Base plate of a round indoor robot, inside a shell of 206 mm inner radius; 1,200 a year. From its centre (x sideways, y rearward), two 170 mm wheels turn about y 0 with inner faces at x ±123.5 and 13 mm of travel each way, and two casters sweep 67 mm round (0, ±136). A 126 x 104 battery in a 2 mm tray enters from below at the centre, its lead at (52, 58). M4 joints: side frames (±74, ±90), tray (±74, ±38), arm pivots (±106, -80 and -120) thrusting 140 N each, stop brackets (±99 and ±113, 100), shells (±90, ±168) and (±150, ±118). Four sensors at radius 180, 36 degrees either side of front and rear, look outward and down through the plate (M3 at ±12). A 40 x 20 speaker sits at (-96, 129), M3 at ±24; a 10 mm hose passes at (-93, -135).

Everything here is a hole or an outline in one plane, so I cut it flat by laser from 3 mm S235 and powder coat it. Steel is cheap, and its weight is welcome this low. The disc is 398 mm across, about 7 mm clear of the shell.

The wheel bays start at x ±121 and run to y ±89, which leaves 2.5 mm beside the hubs. The caster bays have a radius of 70, 3 mm more than the sweep. The battery opening is 133 x 111, with a notch for the lead. Between it and each caster bay only 10.5 mm of plate remains. The side frames run fore and aft outside these two necks and don't stiffen them, so the cross members bolted between the frames must hold the plate's left and right halves in line.

Slots 12 mm wide, open to the rim, let the sensors look out. Stop brackets and shells get 5.4 mm holes for clinch nuts; the other M4 joints get 4.5 mm clearance. Eight small holes let the speaker sound through.

CAD program (CadQuery, mm):

```python
"""Floor plate."""

import math
import cadquery as cq

LUG_SPOTS = [(90, 168), (150, 118)]
CASTER_Y = 136
SHEET = 2
FLOOR_T, FLOOR_R = 3, 199
WHEEL_BAY_X, WHEEL_BAY_Y, CASTER_BAY_R = 121, 89, 70
FRAME_SCREW_X = 74
FRAME_SCREW_Y = 90
BATTERY = (126, 104, 106)
BATTERY_PLAY = 0.5
BATTERY_SCREW_Y = 38
DROP_R = 180
DROP_ANGLES = (36, -36, 144, -144)
DROP_SCREW_X = 12
SPEAKER_R = 161
SPEAKER_ANGLE = -143.5
SPEAKER_SCREW_X = 24
DRAIN_SPOT = (-93, -135)
ARM_X = 106
PIVOT_Y = -100
CLEVIS_SCREW = 20
STOP_BEHIND = 17
NOSE_Y = 64
HOSE_D = 10
BATTERY_LEAD = (52, BATTERY[1] / 2 + 6)
SIDES = (1, -1)
CLEARANCE = {3: 3.4, 4: 4.5}
CLINCH_SHANK = {4: 5.4}


def turned(angle, points):
    """The points, turned round the robot's axis."""
    c, s = math.cos(math.radians(angle)), math.sin(math.radians(angle))
    return [(x * c - y * s, x * s + y * c) for x, y in points]


def plate(width, height, radius, at=((0, 0),)):
    return cq.Workplane("XY").pushPoints(list(at)).rect(width, height).extrude(FLOOR_T).edges("|Z").fillet(radius)


def drop_notch(angle):
    """Room for a drop sensor's barrel in the sheet that it stands on."""
    return plate(12, 30, 3, [(0, -DROP_R - 10)]).rotate((0, 0, 0), (0, 0, 1), angle)


frame_screws = [(s * FRAME_SCREW_X, t * y) for y in (FRAME_SCREW_Y, BATTERY_SCREW_Y) for s in SIDES for t in SIDES]
clevis_screws = [(s * ARM_X, PIVOT_Y + t * CLEVIS_SCREW) for s in SIDES for t in SIDES]
sensor_screws = [p for a in DROP_ANGLES for p in turned(a, [(t * DROP_SCREW_X, -DROP_R) for t in SIDES])]
sensor_screws += turned(SPEAKER_ANGLE, [(t * SPEAKER_SCREW_X, -SPEAKER_R) for t in SIDES])
stop_nuts = [(s * ARM_X + t * 7, NOSE_Y + STOP_BEHIND + 19) for s in SIDES for t in SIDES]
lug_nuts = [(s * x, t * y) for x, y in LUG_SPOTS for s in SIDES for t in SIDES]
speaker_grille = turned(SPEAKER_ANGLE, [(x, -SPEAKER_R + y) for x in (-12, -4, 4, 12) for y in (-4, 4)])

wheel_bays = plate(120, 2 * WHEEL_BAY_Y, 8, [(s * (WHEEL_BAY_X + 60), 0) for s in SIDES])
caster_bays = (
    cq.Workplane("XY")
    .pushPoints([(0, s * (CASTER_Y + 50)) for s in SIDES])
    .slot2D(100 + 2 * CASTER_BAY_R, 2 * CASTER_BAY_R, 90)
    .extrude(FLOOR_T)
)
battery_bay = plate(*[size + 2 * (BATTERY_PLAY + SHEET + 1) for size in BATTERY[:2]], 2)  # the battery goes in from below
lead_notch = plate(21, 14, 3, [BATTERY_LEAD])

floor = (
    cq.Workplane("XY")
    .circle(FLOOR_R)
    .extrude(FLOOR_T)
    .cut(wheel_bays)
    .cut(caster_bays)
    .cut(battery_bay)
    .cut(lead_notch)
)
for angle in DROP_ANGLES:
    floor = floor.cut(drop_notch(angle))

result = (
    floor.edges("|Z")
    .filter(lambda edge: math.hypot(edge.Center().x, edge.Center().y) > FLOOR_R - 0.1)
    .fillet(4)
    .pushPoints(frame_screws + clevis_screws)
    .circle(CLEARANCE[4] / 2)
    .cutThruAll()
    .pushPoints(sensor_screws)
    .circle(CLEARANCE[3] / 2)
    .cutThruAll()
    .pushPoints(stop_nuts + lug_nuts)
    .circle(CLINCH_SHANK[4] / 2)
    .cutThruAll()
    .pushPoints([DRAIN_SPOT])
    .circle((HOSE_D + 2) / 2)
    .cutThruAll()
    .pushPoints(speaker_grille)
    .circle(2.25)
    .cutThruAll()
)
```
